The motor and electronics of a robot's melt ladle sit in a box, and this piece forms its front and one side against splash and radiant heat. From the outer face of the back plate and the underside of the floor, the floor and top plates reach 175.9 mm forward, are 148 mm wide with 4 mm corner radii, and lie 0 to 12 and 234 to 244 mm high; both have M4 threads in their side edges, 38 and 153 mm forward, at heights 6 and 239 mm. The other side has a separate 2 mm lid whose front edge must be covered, a cable clip with an M6 screw sits on this side 116 mm forward and 118 mm up, and the need is 200 a year.

Front and side in one sheet save a seam on the corner that faces the splash. I use 2 mm S235, laser-cut, bent once and painted; thin steel stands heat and hot droplets better than aluminium.

The inside bend radius is 3 mm, less than the plates' 4 mm corners, so the sheet lies flat against their edges. The side leg is 178 mm long outside. That puts the front's inner face at 176 mm, 0.1 mm clear of the plates.

The front is 152 mm wide: 148 mm of plate, 2 mm of its own side and 2 mm to cover the lid's edge. It has no screws of its own, as the bend holds it.

Four 4.5 mm holes meet the M4 threads. The clip's screw goes into a nut welded behind the sheet, because 2 mm is too thin to tap for M6. The hole there is 8 mm, because an M6 weld nut to DIN 929 centres in the sheet by an 8 mm collar; the usual 6.6 mm clearance hole for an M6 screw would be 1.4 mm too small for it.

CAD program (FreeCAD, mm):

```python
"""Box wrap.

x runs forward, y to the left and z up. The origin is 58 mm forward of the back plate's outer face,
58 mm above the floor's underside and midway across the plates.
"""

import math

import FreeCAD as App
import Part
from FreeCAD import Vector


def grid(us, vs):
    return [(u, v) for u in us for v in vs]


CLEAR = {3: 3.4, 4: 4.5, 5: 5.5, 6: 6.6, 8: 9, 10: 11, 12: 13.5, 20: 24}
BOX_BACK, BOX_FRONT, BOX_HALF, BOX_LOW, BOX_TOP = -58, 120, 76, -58, 186
BOX_FLOOR_T = 12
BOX_TOP_T = 10
WRAP_T = 2
WRAP_R = 3
WRAP_SCREWS_X, WRAP_LOW, WRAP_HIGH = (-20, 95), BOX_LOW + BOX_FLOOR_T / 2, BOX_TOP - BOX_TOP_T / 2
SIDE_CLIP_AT = (58, 60)
WELD_NUT_COLLAR = 8  # DIN 929 M6: it centres the nut in the sheet


def discs(d, start, end, points):
    """Cylinders along y at (x, z) points."""
    return [Part.makeCylinder(d / 2, end - start, Vector(x, start, z), Vector(0, 1, 0)) for x, z in points]


# The front and left sides, with one round corner between them
outer_r = WRAP_R + WRAP_T
bend_x, bend_y = BOX_FRONT - outer_r, BOX_HALF - outer_r
inner_mid = WRAP_R * math.sqrt(0.5)
outer_mid = outer_r * math.sqrt(0.5)

p1 = Vector(BOX_BACK, BOX_HALF - WRAP_T, BOX_LOW)
p2 = Vector(bend_x, BOX_HALF - WRAP_T, BOX_LOW)
p3 = Vector(BOX_FRONT - WRAP_T, bend_y, BOX_LOW)
p4 = Vector(BOX_FRONT - WRAP_T, -BOX_HALF, BOX_LOW)
p5 = Vector(BOX_FRONT, -BOX_HALF, BOX_LOW)
p6 = Vector(BOX_FRONT, bend_y, BOX_LOW)
p7 = Vector(bend_x, BOX_HALF, BOX_LOW)
p8 = Vector(BOX_BACK, BOX_HALF, BOX_LOW)

profile = Part.Wire([
    Part.LineSegment(p1, p2).toShape(),
    Part.Arc(p2, Vector(bend_x + inner_mid, bend_y + inner_mid, BOX_LOW), p3).toShape(),
    Part.LineSegment(p3, p4).toShape(),
    Part.LineSegment(p4, p5).toShape(),
    Part.LineSegment(p5, p6).toShape(),
    Part.Arc(p6, Vector(bend_x + outer_mid, bend_y + outer_mid, BOX_LOW), p7).toShape(),
    Part.LineSegment(p7, p8).toShape(),
    Part.LineSegment(p8, p1).toShape(),
])
part = Part.Face(profile).extrude(Vector(0, 0, BOX_TOP - BOX_LOW))

holes = discs(CLEAR[4], 0, BOX_HALF + 1, grid(WRAP_SCREWS_X, (WRAP_LOW, WRAP_HIGH)))
holes += discs(WELD_NUT_COLLAR, 0, BOX_HALF + 1, [SIDE_CLIP_AT])
for hole in holes:
    part = part.cut(hole)

result = part
Part.show(result)
```
